A hovering aircraft is winched down onto a carriage, and a bent strip under it has to be caught and squared up. Two of these guides do that, one under each sloping leg of the strip; 48 a year.

The datum is the carriage's top. M6 screws come up through the 10 mm carriage at -75, 0 and +75 mm, 138 mm from the aircraft's centre line. The strip is 32 mm wide. Landed, its underside is 126 mm up above the screw line and falls 12.6 mm for every 10 mm toward the centre. It may arrive 40 mm off to either side and must end within 1 mm or so. Each guide may take 200 N downward. Above 180 mm it must fit a round opening of 394 mm on the centre line. The strip is anodised and should stay unmarked. Outdoors, no grease.

The strip has to slide in by itself, so the guide is a fork of acetal, slippery when dry and soft on anodising. I mill it from 20 mm plate.

Its horns peak 69 mm either side of centre; a strip 40 mm off has its edge at 56, safely inside. The flanks fall at 54°, much steeper than the 17° at which a friction of 0.3 would hold the strip. They end in a slot 34 mm wide, 1 mm clear on each side, whose floor is 113 mm up; with its edges rounded, it stays just under 2 mm clear of the landed strip, and 0.7 mm at the strip's edges, where the slot's corners are rounded by 5 mm.

The sloping leg also pushes the fork outward, with about 250 N, and a strip 40 mm off does so some 180 mm up on a flank. Tipping the fork over its outer edge, that pulls the three screws with some 1400 N each, the nearest with more. Even all 4100 N on one screw would shear its thread with only 11 N/mm², which acetal bears. Their threads are 22 mm deep, since acetal needs long engagement. The edges are rounded by 4 mm so that nothing catches.

The model, in CadQuery:

```python
"""Landing guide, drawn lying: heights run along Y, and the carriage's top is at Y = 412."""

import cadquery as cq

PITCH = {3: 0.5, 4: 0.7, 5: 0.8, 6: 1, 8: 1.25}
CARRIAGE_Z = 402
CARRIAGE_T = 10
CARRIAGE_TOP = CARRIAGE_Z + CARRIAGE_T
GUIDE_T = 20
GUIDE_HALF = 95
GUIDE_SHOULDER = 553
GUIDE_HORN = 70
GUIDE_TOP = 612
GUIDE_SLOT, GUIDE_FLOOR, GUIDE_THROAT, GUIDE_ROUND, GUIDE_BOLTS, GUIDE_THREAD = 34, 525, 540, 4, (-75, 0, 75), 22


def tapped(body, points, d, depth):
    """A blind thread, drilled three pitches deeper."""
    body = body.pushPoints(points).hole(d, depth)
    return body.pushPoints(points).hole(round(d - PITCH[d], 1), depth + 3 * PITCH[d])


def near(body, x, y):
    """The upright edges at (x, y) and (-x, y)."""
    return body.edges("|Z").filter(lambda e: abs(abs(e.Center().x) - x) < 0.01 and abs(e.Center().y - y) < 0.01)


GUIDE_SIDE = [(GUIDE_HALF, CARRIAGE_TOP), (GUIDE_HALF, GUIDE_SHOULDER), (GUIDE_HORN, GUIDE_TOP), (GUIDE_SLOT / 2, GUIDE_THROAT), (GUIDE_SLOT / 2, GUIDE_FLOOR)]

# two such forks take the strip from 50 mm aside, or turned by 20 degrees, but not both at once
guide = (
    cq.Workplane("XY")
    .polyline(GUIDE_SIDE + [(-x, z) for x, z in GUIDE_SIDE[::-1]])
    .close()
    .extrude(GUIDE_T / 2, both=True)
)
for (x, z), radius in zip(GUIDE_SIDE[1:], (20, 6, 12, 5)):
    guide = near(guide, x, z).fillet(radius)
guide = guide.faces("|Z").edges("not <Y").fillet(GUIDE_ROUND)

underside = cq.Workplane("XZ", origin=(0, CARRIAGE_TOP, 0))
guide = tapped(guide.copyWorkplane(underside), [(x, 0) for x in GUIDE_BOLTS], 6, GUIDE_THREAD)

result = guide
```
